- Top ring of a robot's pedestal; the arm's foot stands on it.
- Datum: top of the column below, z = 0.
- Column: 160 mm outside, 110 mm bore, four M8 threads, 18 mm deep, on a 132 circle at 45° and every 90° on.
- A fixed 8 mm dowel stands 6 mm out of the column at radius 66, 0°; the ring must fit one way only.
- Three M10 screws with 90° cone points come in through the column's wall at 65°, 185° and 305°, z = −11, and must pull the ring down.
- Arm foot: 149 mm across, 9 mm thick at its four 8.5 mm holes on the same 132 circle. M8 × 45 bolts run through to the column.
- The foot is located by two 8 mm dowels at radius 60, at 90° and 270°.
- Up to 290 N m of tilt in an emergency stop.

The ring has to put the arm back in the same place, so fits matter more than strength. The arm can tip directly away from any one bolt, which in an emergency stop then takes about 290 / 0.132 = 2,200 N, little for an M8.

I turn it from thick 6061 tube and anodise it black. A spigot of 109.95 mm, 22 mm long, centres it in the column. The plate is 166 mm across and 20 mm thick. With the 9 mm foot that leaves 16 mm of each bolt in the column's thread, twice its diameter.

A slot, 8.03 mm wide and 2 mm longer than the dowel radially, takes the key dowel without fighting the spigot. Dowel holes 10 mm deep locate the arm; they are cut with the bolt holes in one set-up.

The three cone seats lie at z = −10.7, 0.3 mm above the screws. The points therefore bear on the lower flanks and draw the ring down. The 88 mm bore saves weight.

The model, in build123d:

```python
"""Mount head."""

from math import cos, dist, radians, sin
from build123d import *

CLEAR = {2: 2.4, 3: 3.4, 4: 4.5, 5: 5.5, 6: 6.6, 8: 9, 10: 11, 12: 13}
SWELL = 0.4
REBATE = 1.2
BOARD = 1.6
PILLARS = {"Short pillar": 6, "Middle pillar": 12, "Long pillar": 15, "Tall pillar": 16}
READER = 4
READER_EAR = 2
ENCODER_GAP = 0.5
DISC_HUB = 4
RING_HUB = 4.5
TUBE_FLANGE = 0.8
PLUNGER_OFFSET = 2


def polar(r, angle):
    return r * cos(radians(angle)), r * sin(radians(angle))


class Module:
    """Sizes of the arm's joint module; the ring takes only pilot_d from them, for its bore."""

    def __init__(self, **sizes):
        vars(self).update(sizes)
        self.r = self.d / 2
        self.inner_r = self.r + SWELL - self.wall
        self.rebate_end = self.mouth + 2.5
        self.slide_bore, self.slide_width = self.d - 2 * REBATE + 0.2, self.rebate_end - REBATE - 0.3
        self.stack_z = self.seat + 1 + self.winding
        self.stack_top = self.stack_z + self.stack
        self.winding_top = self.stack_top + self.winding
        self.rear_wall = self.winding_top + 1.5
        self.rear_lip = self.rear_wall + self.bearing_width
        self.front_bearing = self.seat - 2 - self.bearing_width
        self.front_lip = self.front_bearing - self.wave
        self.clutch_floor = self.rear_lip + 2.5
        self.lower_clip = self.clutch_floor + 0.5
        self.deck = self.lower_clip + self.clip
        self.star_z = self.deck + 0.5
        self.spring_z = self.star_z + self.star + 0.5
        self.upper_clip = self.spring_z + self.spring_room
        self.plate_top = self.deck + self.plate
        self.disc_z = self.plate_top + READER_EAR - ENCODER_GAP - DISC_HUB
        self.ring_z = self.plate_top + READER_EAR + READER
        self.turret_top = self.ring_z - TUBE_FLANGE
        self.board_z = self.plate_top + PILLARS["Middle pillar"]
        self.board_top = self.board_z + BOARD
        self.tube_z, self.tube_top = 1 - self.pilot, self.ring_z + RING_HUB
        self.fixing_r = self.motor_d / 2 + self.wall - 3
        self.brake_at, self.solenoid_at = (polar(self.brake_r + more, self.brake_angle) for more in (0, PLUNGER_OFFSET))
        self.edge_bush = (self.board_flat - 0.35 * self.board_hole, 0)
        self.groove_bore = self.race_d + 0.3
        self.recess = self.spline_z - 0.8 * self.cord
        self.port_face = Plane((self.port, 0, self.out), x_dir=(0, 0, 1), z_dir=(1, 0, 0))


LARGE = Module(
    name="Large", d=116, out=65.35, port=70.5, blend=8,
    rim_height=38, rim_slope=21, crown_height=63, crown_slope=8, crown_edge=12,
    pillar_r=45.5, pillar_angles={45: "Tall pillar", 135: "Short pillar", 225: "Short pillar", 315: "Tall pillar"},
    screw=4, coupling_r=51, coupling_angles=(30, 60, 90, 120, 150, 210, 240, 270, 300, 330), flange=4, mouth=9,
    wall=3.5, port_wall=11, rib=10, pilot_d=88, pilot=6, washer_d=9, twist=11, sink_d=7.5, band_bore=114.4,
    size=25, gear_d=110, race_d=88, spline_d=85, teeth_d=63, cam_bore=28, gear_screws=12, gear_r=51, output_r=38.5,
    spline_z=4.5, race_z=14.5, brim_z=35, adapter_z=38, seat=43, cord=1.5, flange_ring=66, adapter_ring=89,
    motor_d=85, gap_d=63, rotor_bore=51, stack=18, winding=5, winding_d=81,
    shaft_d=30, shaft_bore=21.5, bearing_d=42, bearing_width=7, wave=1.5, nose_d=25, seal_d=32, seal_width=4,
    clip=1.5, groove_d=28.6, star=2, friction_d=42, spring=0.7, spring_room=1,
    brake_r=30, brake_angle=150, pin_d=8, bush_d=12, bush=10, plate=9, skirt_bore=76, disc_d=46,
    tube_d=20, tube_bore=17, tube_bearing_d=27, board_r=50, board_flat=38, board_hole=10, brake_notch=165,
    coupling_screw=12, gear_screw=35, output_screw=25, rated=115, peak=150)
BASE_BOLT_R = 66
DOWEL_R = 60
DOWEL = 8
DIAGONALS = (45, 135, 225, 315)
MOUNT_HEAD = 20
MOUNT_HEAD_D = 166
MOUNT_LOCKS, MOUNT_LOCK_DROP = (65, 185, 305), 11
MOUNT_BORE = 110
MOUNT_SPIGOT = 22
DOWEL_SEAT = 10
MOUNT_SPIGOT_D = MOUNT_BORE - 0.05
CONE_POINT = 3
SEAT_RISE = 0.3
SEAT_PILOT = (4, 6)
UP = (Align.CENTER, Align.CENTER, Align.MIN)
DOWN = (Align.CENTER, Align.CENTER, Align.MAX)
CENTRE = [(0, 0)]


def circle_of(r, angles):
    return [polar(r, a) for a in angles]


def radial(r, angle, z):
    """A plane that faces away from the axis."""
    return Plane((*polar(r, angle), z), x_dir=(0, 0, 1), z_dir=(*polar(1, angle), 0))


def bored(face, points, d, depth):
    """Holes from a plane, or down from a height; a negative depth goes the other way."""
    plane = face if isinstance(face, Plane) else Plane.XY.offset(face)
    with Locations(*[plane.location * Pos(*p) for p in points]):
        Cylinder(d / 2, abs(depth), align=DOWN if depth > 0 else UP, mode=Mode.SUBTRACT)


def stepped(z, *steps):
    """Points (r, z) of a stepped outline that starts at z; each step is a diameter and where it ends."""
    points = []
    for d, end in steps:
        points += [(d / 2, z), (d / 2, end)]
        z = end
    return points


def outline(outside, inside, edge=0.3, sharp=()):
    """The half section of a turned piece, its square outer corners chamfered except at the heights in sharp."""
    corners, points = outside + inside[::-1], []
    for a, b, c in zip(corners[-1:] + corners, corners, corners[1:] + corners[:1]):
        turn = ((b[0] - a[0]) * (c[1] - b[1]) - (b[1] - a[1]) * (c[0] - b[0])) / dist(a, b) / dist(b, c)
        if edge and turn > 0.99 and b[0] > 0 and b[1] not in sharp and min(dist(a, b), dist(b, c)) > 1.5 * edge:
            points += [tuple(q + (p - q) * edge / dist(end, b) for p, q in zip(end, b)) for end in (a, c)]
        else:
            points.append(b)
    return points


def half_section(points):
    with BuildSketch(Plane.XZ) as section:
        with BuildLine():
            Polyline(*points, close=True)
        make_face()
    return section.sketch


def spokes(z, r, angles, width, length=40):
    """Round-ended slots that run outward from centres on a circle."""
    with BuildSketch(Plane.XY.offset(z)) as slots:
        with Locations(*[Rot(0, 0, a) * Pos(r + length / 2, 0) for a in angles]):
            SlotCenterToCenter(length, width)
    return slots.sketch


MOUNT_KEY = (BASE_BOLT_R, 0)  # the dowel that lets the head on one way only


def mount_head_outline():
    return outline(stepped(-MOUNT_SPIGOT, (MOUNT_SPIGOT_D, 0), (MOUNT_HEAD_D, MOUNT_HEAD)), stepped(-MOUNT_SPIGOT, (LARGE.pilot_d, MOUNT_HEAD)), 1)


def mount_seats():
    """Cone seats a little above the locking screws, which so draw the head down; the arm's four bolts pass through it into the column."""
    return [radial(MOUNT_SPIGOT_D / 2, a, SEAT_RISE - MOUNT_LOCK_DROP) for a in MOUNT_LOCKS]


def key_slot():
    return spokes(0, MOUNT_KEY[0] - 1, [0], DOWEL + 0.03, 2)


with BuildPart() as head:
    revolve(half_section(mount_head_outline()), Axis.Z)
    bored(MOUNT_HEAD, circle_of(BASE_BOLT_R, DIAGONALS), CLEAR[8], MOUNT_HEAD)
    extrude(key_slot(), DOWEL, mode=Mode.SUBTRACT)
    bored(MOUNT_HEAD, circle_of(DOWEL_R, (90, 270)), DOWEL, DOWEL_SEAT)
    for seat in mount_seats():
        bored(seat, CENTRE, *SEAT_PILOT)
        with Locations(seat):
            Cone(5 - CONE_POINT, 5, CONE_POINT, align=DOWN, mode=Mode.SUBTRACT)

result = head.part
```
